This is the outer shell of a vacuum oven's door, with a window onto a chamber 254 mm square. Behind it a sprung glass pane does the sealing.

Measure x and z from the door's middle, and d forward from the cabinet's front plate.

- Two rails lie inside the left and right edges, their fronts at d 22.8. M4 screws hold them at d 14: z 0 on the left, z ±76 on the right.
- Hinge links, 3 mm thick, enter from the left. Their outer faces are at z ±167.8, their M4 screws at x -160.5 and -103.5, d 12.5.
- The latch's strike sits on the right face, x 169, with M4 screws at z ±12, d 9.
- The handle takes M4 screws at x 150, z ±38.

The hinge bar begins at x -180, the latch shaft at x 171.5. The latch pulls with up to 84 N, 7 mm outside the right face. The door weighs about 4.5 kg and is wiped with alcohol. 800 a year.

The shell ties rails, links, strike and handle together, while the glass takes the vacuum. So thin sheet is enough: steel DC01 of 1.2 mm, laser cut, flanged and painted. No dedicated tools are needed for 800 a year.

The pan is 338 mm square, which puts its right face at x 169 and its top and bottom edges onto the links. The sides are 20 mm deep. They take in all the side screws and end 4 mm in front of the cabinet's front plate.

The left side is shorter, ending at z ±164.3, so that the links can pass into the door with 0.5 mm to spare. That leaves the left corners open. The right corners are welded, because the latch pulls outside the face and twists that side with 84 × 7 = 590 N·mm.

The window is 227 mm square with 14 mm corners. It leaves a frame 55.5 mm wide, which hides the rails and gives the handle a place. All screw holes are 4.5 mm, for M4.

CAD program (CadQuery, mm):

```python
"""Door pan. The left flange is short, to let the hinge links in. The two right corners are welded and dressed, and carry the latch's moment.
They are drawn as they leave the brake, square over a small relief.
Here y is the brief's z, and z = 0 is the pan's front face, at d 24. The constants that end in _Y are depths in the oven, equal to 8 - d"""

import math

import cadquery as cq

SIDES = (-1, 1)
SHEET = 1.2
BEND_R = 1.5
CLEAR = {3: 3.4, 4: 4.5, 5: 5.5, 6: 6.6}
DOOR, DOOR_DEPTH, DOOR_Y = 338, 20, -16
DOOR_INSIDE = DOOR / 2 - SHEET
WINDOW, WINDOW_R = 227, 14
EDGE_SCREW_Y = -6
EDGE_SCREWS = {-1: (0,), 1: (-76, 76)}  # one on the left edge, two on the right
HANDLE_X = 150
HANDLE_SCREW = 38
PIVOT_Y = -4.5
LINK_T = 3
LINK_SCREWS_X = (-160.5, -103.5)
STRIKE_Y = -1
STRIKE_AT = 12

SET = BEND_R + SHEET

half, flat = DOOR / 2, DOOR / 2 - SET
short = DOOR_INSIDE - LINK_T - 0.5


def flange(angle, bend_reach, wall_reach):
    """A flange on the edge that lies at angle from +x. The reaches are half the lengths of its bend and of its wall."""
    c = math.sqrt(0.5)
    bend = (
        cq.Workplane("XZ")
        .moveTo(flat, 0)
        .threePointArc((flat + SET * c, -SET + SET * c), (half, -SET))
        .lineTo(DOOR_INSIDE, -SET)
        .threePointArc((flat + BEND_R * c, -SET + BEND_R * c), (flat, -SHEET))
        .close()
        .extrude(bend_reach, both=True)
    )
    wall = (
        cq.Workplane("XY", origin=(0, 0, -DOOR_DEPTH))
        .center(half - SHEET / 2, 0)
        .rect(SHEET, 2 * wall_reach)
        .extrude(DOOR_DEPTH - SET)
    )
    return bend.union(wall).rotate((0, 0, 0), (0, 0, 1), angle)


part = (
    cq.Workplane("XY")
    .rect(2 * flat, 2 * flat)
    .extrude(-SHEET)
    .union(flange(180, short, short))
    .union(flange(0, flat, DOOR_INSIDE - 0.3))
    .union(flange(90, flat, DOOR_INSIDE))
    .union(flange(-90, flat, DOOR_INSIDE))
)

for s in SIDES:
    edge_screws = (
        cq.Workplane("YZ")
        .pushPoints([(v, DOOR_Y - EDGE_SCREW_Y) for v in EDGE_SCREWS[s]])
        .circle(CLEAR[4] / 2)
        .extrude(s * (half + 1))
    )
    part = part.cut(edge_screws)

window = cq.Workplane("XY").box(WINDOW, WINDOW, 4 * SHEET).edges("|Z").fillet(WINDOW_R)
handle_screws = (
    cq.Workplane("XY")
    .pushPoints([(HANDLE_X, s * HANDLE_SCREW) for s in SIDES])
    .circle(CLEAR[4] / 2)
    .extrude(2 * SHEET, both=True)
)
strike_screws = (
    cq.Workplane("YZ")
    .pushPoints([(s * STRIKE_AT, DOOR_Y - STRIKE_Y) for s in SIDES])
    .circle(CLEAR[4] / 2)
    .extrude(half + 1)
)
link_screws = (
    cq.Workplane("XZ")
    .pushPoints([(x, DOOR_Y - PIVOT_Y) for x in LINK_SCREWS_X])
    .circle(CLEAR[4] / 2)
    .extrude(half + 1, both=True)
)

result = part.cut(window).cut(handle_screws).cut(strike_screws).cut(link_screws)
```
